- Stands on the floor under one leg of a 0.97 kg walking robot and levels itself as the leg leans.
- Datum: ankle axis at the leg's mid-plane, 11 mm above the floor.
- The shin's two cheeks straddle the foot, 37 mm apart inside, and turn on screws set in two bushes. Each bush has a 6 mm shank and a 6.1 mm collar that fills the space toward the cheek. Leave 0.8 mm end play in all.
- Normal load is 3.9 N; in a stumble one side of the foot may take the robot's whole 9.5 N.
- Floors are boards or short carpet, with gaps up to 15 mm wide that must not trap it.
- It should suggest a clawed animal's foot.
- 600 a year, all alike.

A broad sole answers the floor gaps: about 59 x 59 mm, it spans 15 mm whichever way the foot turns. Two wings, each with a claw at both ends, join over a round bridge.

The ankle needs two upright ears. Separate ones would have to be joined on, so I cut them free inside the wings and fold them up from the same 1.2 mm 5052-H32 blank. The ears are 24 mm apart over their outer faces: 37 less two 6.1 mm collars and 0.8 mm of play.

Each ear is 10 mm wide with a 6 mm hole, leaving 2 mm of metal on either side. The holes are reamed in line after folding. Short relief slots at the fold ends keep the bend from tearing into the wings. With the sole below the axis, a lifted foot hangs roughly level.

CAD program (CadQuery, mm):

```python
"""Foot."""

import math
import cadquery as cq

FOOT_T = 1.2  # one wing of the sole bears the whole robot
FOOT_BEND_R = 1.2  # inside radius of the folds
BEND_K = 0.38
FOOT_FOLD = FOOT_BEND_R + FOOT_T
ANKLE_H = 11.0
CLAW_GAP, CLAW_POINT, CLAW_R = 14.0, 41.0, 4.0
WING_POINT, WING_R, BRIDGE_R, BRIDGE_HOLE = 30.0, 5.0, 13.0, 3.0
FOOT_EARS_W, FOOT_EAR_R, LANCE_GAP = 24.0, 5.0, 1.2
ANKLE_HOLE = 6.0  # reamed
EAR_FOLD = math.pi / 2 * (FOOT_BEND_R + BEND_K * FOOT_T)
FOOT_ROOT = FOOT_EARS_W / 2 - FOOT_FOLD
FOOT_EYE = FOOT_ROOT + EAR_FOLD + ANKLE_H - FOOT_FOLD  # where the ear's hole lay before it was folded up


def ground():
    """A workplane on the underside of the sole."""
    return cq.Workplane("XY", origin=(0, 0, -ANKLE_H))


def at_bridge_corner(edge):
    c = edge.Center()
    return abs(math.hypot(c.x, c.y) - BRIDGE_R) < 0.01 and abs(c.y) > 1


def foot_sole():
    """Two wings with a claw at each end, the bridge between them, and the windows that the ears are lanced from."""
    window_r = FOOT_EAR_R + LANCE_GAP
    windows = (
        ground()
        .moveTo(-window_r, FOOT_ROOT)
        .lineTo(window_r, FOOT_ROOT)
        .lineTo(window_r, FOOT_EYE)
        .threePointArc((0, FOOT_EYE + window_r), (-window_r, FOOT_EYE))
        .close()
        .extrude(FOOT_T)
        .mirror("XZ", union=True)
    )
    # bend reliefs
    reliefs = (
        ground()
        .rarray(2 * FOOT_EAR_R + LANCE_GAP, 2 * FOOT_ROOT, 2, 2)
        .slot2D(2 * FOOT_T, LANCE_GAP, 90)
        .extrude(FOOT_T)
    )
    return (
        ground()
        .polyline([(-CLAW_POINT, CLAW_GAP / 2), (CLAW_POINT, CLAW_GAP / 2), (0, WING_POINT)])
        .close()
        .extrude(FOOT_T)
        .edges("|Z and <Y")
        .fillet(CLAW_R)
        .edges("|Z and >Y")
        .fillet(WING_R)
        .mirror("XZ", union=True)
        .union(ground().circle(BRIDGE_R).extrude(FOOT_T))
        .edges("|Z")
        .filter(at_bridge_corner)
        .fillet(1.5)
        .cut(windows)
        .cut(reliefs)
    )


def foot_ears():
    """The web with its two ears folded up, bored for the ankle."""
    inside = (
        ground()
        .workplane(offset=FOOT_T)
        .box(4 * FOOT_EAR_R, FOOT_EARS_W - 2 * FOOT_T, ANKLE_H + FOOT_EAR_R, centered=(True, True, False))
        .edges("|X and <Z")
        .fillet(FOOT_BEND_R)
    )
    return (
        ground()
        .box(2 * FOOT_EAR_R, FOOT_EARS_W, ANKLE_H, centered=(True, True, False))
        .edges("|X and <Z")
        .fillet(FOOT_FOLD)
        .union(cq.Workplane("XZ").circle(FOOT_EAR_R).extrude(FOOT_EARS_W / 2, both=True))
        .cut(inside)
        .cut(cq.Workplane("XZ").circle(ANKLE_HOLE / 2).extrude(FOOT_EARS_W, both=True))
    )


foot = (
    foot_sole()
    .union(foot_ears())
    .cut(ground().circle(BRIDGE_HOLE / 2).extrude(FOOT_T))
)

result = foot
```
